As the lift arm of a standing platform folds back, its chest support must stay upright. This link makes the fourth side of the parallelogram: the arm's own pivots are 590 mm apart, and at either end the link is held by a steel boss tube, 22.2 mm in diameter and 27 mm long, on a 12 mm cross pin. It runs inside the arm, whose side plates are 32 mm apart, with a 6 mm cable beside it. Its centre line moves between 30 and 34 mm ahead of the arm's pivot line, and a cross strip lies at 45.7 mm. A rider hanging with full weight pulls it with 4.2 kN; leaning on the chest support's top edge pushes it with 2.1 kN. One goes into each of 20 machines a year.

A parallelogram needs equal sides, so the eyes are 590 mm apart, as on the arm. A tube would crowd the cable; a flat bar on edge, 4.76 mm thick, leaves 13.6 mm on either side. It is laser-cut from S355 and welded to the boss tubes.

The shank is 16 mm wide, so it stays 3.7 mm off the cross strip at its furthest forward. The pull gives 4,200 / (16 × 4.76) = 55 MPa. The eyes, 30 mm across with 22.5 mm holes, have 7.5 mm of metal left across the hole: 118 MPa, before counting the welded boss.

The push could buckle the bar sideways. The long bosses hold its ends straight in that direction, and with fixed ends it stands about 3.4 kN, 1.6 times the load. Hollows of 20 mm radius lead from shank to eye.

CAD program (OpenSCAD, mm):

```openscad
// Parallel link.

$fn = 96;

HEAVY = 4.76;
ARM_LENGTH = 590;
TOP_BOSS_D = 22.225;
LINK_W = 16;
LINK_EYE_R = 15;

length = ARM_LENGTH;
width = LINK_W;
eye = LINK_EYE_R;
hole = TOP_BOSS_D + 0.3;

half = [
    [0, 0, eye],
    [2 * eye + 4, -width / 2 - 20, -20],
    [length - 2 * eye - 4, -width / 2 - 20, -20]
];

function polar(r, angle, centre = [0, 0]) = centre + r * [cos(angle), sin(angle)];

// An angle brought into 0 to 360 degrees.
function turn(angle) = angle - 360 * floor(angle / 360);

// The angle at which the tangent from circle a to circle b touches them.
function way(a, b) =
    let (d = [b[0] - a[0], b[1] - a[1]])
    atan2(d[1], d[0]) - asin((b[2] - a[2]) / norm(d)) - 90;

// An outline that runs anticlockwise round circles [x, y, radius] like a belt; a negative radius is a hollow.
module belt(circles) {
    count = len(circles);
    polygon([
        for (i = [0 : count - 1])
            let (
                c = circles[i],
                r = c[2],
                come = way(circles[(i + count - 1) % count], c),
                go = way(c, circles[(i + 1) % count]),
                sweep = r > 0 ? turn(go - come) : -turn(come - go),
                steps = ceil($fn * abs(sweep) / 360)
            )
            for (k = [0 : steps])
                polar(r, come + k * sweep / steps, [c[0], c[1]])
    ]);
}

// Round holes of one diameter.
module holes(places, d) {
    for (p = places)
        translate(p) circle(d = d);
}

linear_extrude(height = HEAVY)
    difference() {
        belt(concat(half, [for (c = half) [length - c[0], -c[1], c[2]]]));
        holes([[0, 0], [length, 0]], hole);
    }
```
